A breaker's sprung cradle is held down until a light catch lets go. This part stands between the two. Positions are from its pivot, a 3 mm pin across the frame: "ahead" is toward the cradle, "up" is away from the panel.

- The cradle, 1.5 mm thick and on the centre line, pushes up with about 32 N while the breaker is ON. The top of its step lies 5 mm above the pivot and begins 2.2 mm ahead of it.
- The catch's ledge lies 5 mm below the pivot. Its edge is 9.2 mm behind, and it moves ahead to release.
- At ON, the catch should carry no more than 12 N.
- A spring, 2.8 mm inside, stands on the catch 5.4 mm behind the pivot and turns this part back. It needs 10 mm of height and must not wander.
- The catch's sides are 21 mm apart inside, and this part fits between them.
- At least 5,000 trips, with constant release force.

The part is a lever that turns 32 N into a load a light catch can hold. It is a bridge of 1.2 mm steel, bent in a progressive die, with two legs down to the pivot. It is 20.7 mm wide outside, to fit within the catch.

- The front edge of the bridge is the lip. It lies 3.1 mm ahead of the pivot and 5 mm above it, and overlaps the cradle's step by 0.9 mm.
- At the back a heel, 7 mm wide, bends down to the ledge. It bites 0.6 mm, at about 8.9 mm from the pivot. The catch then carries 32 × 3.1 / 8.9 = 11 N.
- A peg, 2.2 mm wide and 0.7 mm high, is pushed out of the bridge and centres the spring.

Both working edges slide under load, so the latch is case-hardened 0.2 mm deep, phosphated and greased. Low-carbon steel bends first and hardens afterwards.

The model, in CadQuery:

```python
"""Latch. A bridge between the frame's cheeks: its front edge holds the cradle, and its heel stands on the catch. Greased.

x runs across the frame, y ahead and z up; the pivot is at y = -12, z = 45."""

from math import acos, atan2, cos, hypot, sin
import cadquery as cq

LENGTH = 150
FLOOR = 7
T = 1.2  # thickness of the strip
PIN = 3
PLAY = 0.1
HOLE = PIN + PLAY
LATCH_IN = 9.15
LATCH_PIN = (-12, 45)
LATCH_PEG = (2.2, 0.7)
LIP_Y = -8.9
LIP_Z = 50
CATCH_Z = 40
CATCH_EDGE = -21.2
BITE = 0.6
PEG_Y = -17.4

heel, top, r = CATCH_EDGE + BITE - T / 2, LIP_Z + T / 2, 0.8
rear = heel + 2.5
roof = LIP_Z + T

# The legs' lower edge is tangent to the rear corner's round and the round about the pin
corner, corner_r = (rear + 1, LIP_Z - 1.5), 1
pin_r = LIP_Y - LATCH_PIN[0]
dy, dz = LATCH_PIN[0] - corner[0], LATCH_PIN[1] - corner[1]
angle = atan2(dz, dy) - acos((corner_r - pin_r) / hypot(dy, dz))
out = (cos(angle), sin(angle))

# Channel: side outline, rounded along the bends, then hollowed between the legs
latch = (
    cq.Workplane("YZ")
    .moveTo(LIP_Y, roof)
    .lineTo(rear, roof)
    .lineTo(rear, corner[1])
    .tangentArcPoint((corner[0] + corner_r * out[0], corner[1] + corner_r * out[1]), relative=False)
    .lineTo(LATCH_PIN[0] + pin_r * out[0], LATCH_PIN[1] + pin_r * out[1])
    .tangentArcPoint((LIP_Y, LATCH_PIN[1]), relative=False)
    .close()
    .extrude(LATCH_IN + T, both=True)
    .edges("|Y and >Z")
    .fillet(r + T)
)
inside = (
    cq.Workplane("XY", origin=(0, 0, FLOOR))
    .box(2 * LATCH_IN, LENGTH, LIP_Z - FLOOR, centered=(True, True, False))
    .edges("|Y and >Z")
    .fillet(r)
)
latch = latch.cut(inside)

# Heel, folded down from the web
tail = (
    cq.Workplane("YZ")
    .moveTo(rear + 1, top + T / 2)
    .lineTo(heel + T / 2 + r, top + T / 2)
    .tangentArcPoint((heel - T / 2, LIP_Z - r), relative=False)
    .lineTo(heel - T / 2, CATCH_Z)
    .lineTo(heel + T / 2, CATCH_Z)
    .lineTo(heel + T / 2, LIP_Z - r)
    .tangentArcPoint((heel + T / 2 + r, LIP_Z), relative=False)
    .lineTo(rear + 1, LIP_Z)
    .close()
    .extrude(3.5, both=True)
)
latch = latch.union(tail)

# Pin holes
latch = latch.cut(
    cq.Workplane("YZ").moveTo(*LATCH_PIN).circle(HOLE / 2).extrude(LATCH_IN + 2 * T, both=True)
)

# A spring's peg, pushed out of the strip's face
peg = cq.Workplane("XY", origin=(0, PEG_Y, LIP_Z)).circle(LATCH_PEG[0] / 2).extrude(-LATCH_PEG[1])
latch = latch.union(peg).cut(peg.translate((0, 0, T)))

result = latch
```
